Four of these carry the pot over a camping stove's burner. Zero is the top of the arm's socket; the socket's axis stands 14.5 mm from the stove's.

- Socket: 3.95 mm bore, 11.5 deep. Two notches, 2 wide and 2 deep, reach 3.25 mm out at 45° either side of straight outward; a sector 150° wide and 3 deep lies opposite. The arm must latch in either notch, and turn when lifted 2.5.
- Below the socket, a 5.2 mm spring and a washer (6 x 0.6, 2.1 hole) hold the arm down. The washer's top lies at -19.
- Burner: 41.2 mm across, underside at 22 or higher, top at 34. Pots stand 6 to 18 above it.
- Pot bases: 60 to 160 mm, the smallest with the arms turned. Load: 20 N down and 8 N sideways.
- Reach: within 75 mm of the stove's axis.
- Flame heat and rain.
- 800,000 a year.

One piece of 3.8 mm steel wire makes the whole arm. It is CNC bent in a single plane, then nickel-chrome plated against rust.

The leg rises from the socket, runs level under the burner, climbs outside it and loops back into a flat top run, whose upper side is 8.4 mm above the burner. The flat part lies 17.6 to 43 mm from the leg. At its outer end 20 N makes 860 Nmm at the leg. At its inner end the loop sees 638 Nmm, or 118 MPa.

Two ears, 6 mm across and 1.6 thick, are pinched from the leg. One stands on a notch's floor and stops the arm turning; the sector clears the other. Pinching leaves about 4.3 mm³ of section modulus, so the leg sees 200 MPa there, and about 280 if the 8 N pulls outward 42 mm above the socket, against a yield of 355.

The foot steps down to a 2 mm shank, riveted over the washer with a 2.8 mm head.

The part in OpenSCAD (millimetres):

```openscad
/*
Arm. The top of its socket, the brief's zero, is at Z = 45.5 here; the leg stands on the Z axis.
*/

$fn = 96;

socket_z = 45.5;
notch_angle = 45;
notch_depth = 2;
wire = 3.8;
bend_r = 5;
loop_r = 6.5;
tip_bend_r = 4;
run_z = 62.3;
top_z = 86;
tip_z = 81.4;
elbow_x = 24.5;
reach = 49.5;
tip_x = 13.6;
tip_chamfer = 0.3;
ear_l = 6;
ear_t = 1.6;
ear_h = notch_depth;
ear_z = socket_z - notch_depth;
ear_r = 0.6;
pinch_w = 1.8;
pinch_h = 4;
washer_t = 0.6;
washer_z = 25.9;
rivet_d = 2;
head_d = 2.8;
head_h = 0.6;
leg_z = washer_z + washer_t;  // the leg's shoulder
eps = 0.01;

// Leg, level run, rising run, return bend, top run and tip, in one upright plane
dx = reach - loop_r - elbow_x;
dz = top_z - loop_r - run_z;
rise = atan2(dz, dx) - asin(loop_r / norm([dx, dz]));
corner = elbow_x + (top_z - run_z) / tan(rise);
points = [[0, leg_z], [0, run_z], [elbow_x, run_z], [corner, top_z], [tip_x, top_z]];
headings = [90, 0, rise, 180, 270];
radii = [0, bend_r, bend_r, loop_r, tip_bend_r];

function turn(i) = headings[i] - headings[i - 1];
function setback(i) = i == 0 ? 0 : radii[i] * tan(abs(turn(i)) / 2);

// Straight wire from bend i to the next one
module run(i) {
    start = setback(i) - (i == 0 ? 0 : eps);
    end = norm(points[i + 1] - points[i]) - setback(i + 1) + eps;
    translate(points[i])
        rotate(headings[i])
            translate([start, 0, 0])
                rotate([0, 90, 0])
                    cylinder(d = wire, h = end - start);
}

module bend(i) {
    side = sign(turn(i));
    translate(points[i])
        rotate(headings[i - 1])
            translate([-setback(i), side * radii[i], 0])
                rotate(-90 * side)
                    rotate_extrude(angle = turn(i))
                        translate([radii[i], 0])
                            circle(d = wire);
}

module tip() {
    tip_l = top_z - tip_bend_r - tip_z;
    translate([tip_x, 0, tip_z])
        hull() {
            cylinder(d = wire - 2 * tip_chamfer, h = tip_l);
            translate([0, 0, tip_chamfer])
                cylinder(d = wire, h = tip_l - tip_chamfer + eps);
        }
}

// The leg ends in a shoulder for the washer, and a rivet shank down to the foot
module bent_wire(foot) {
    rotate([90, 0, 0]) {
        for (i = [0:3]) run(i);
        for (i = [1:4]) bend(i);
    }
    tip();
    translate([0, 0, foot])
        cylinder(d = rivet_d, h = leg_z - foot + eps);
}

// Two ears, pinched out of the leg, round above and square below
module pinch() {
    rotate(-notch_angle)
        for (x = [-1, 1], y = [-1, 1])
            translate([x * (pinch_w + wire) / 2, y * (ear_t + wire) / 2, ear_z + pinch_h / 2])
                cube([wire, wire, pinch_h], center = true);
}

module ears() {
    translate([0, 0, ear_z])
        rotate(-notch_angle)
            rotate([90, 0, 90])
                linear_extrude(ear_l, center = true)
                    hull() {
                        translate([-ear_t / 2, 0])
                            square([ear_t, ear_h - ear_r]);
                        for (side = [-1, 1])
                            translate([side * (ear_t / 2 - ear_r), ear_h - ear_r])
                                circle(ear_r);
                    }
}

// Rivet head under the washer
module head() {
    translate([0, 0, washer_z - head_h])
        cylinder(r1 = head_d / 2 - 0.2, r2 = head_d / 2, h = head_h);
}

union() {
    difference() {
        bent_wire(washer_z - head_h);
        pinch();
    }
    ears();
    head();
}
```
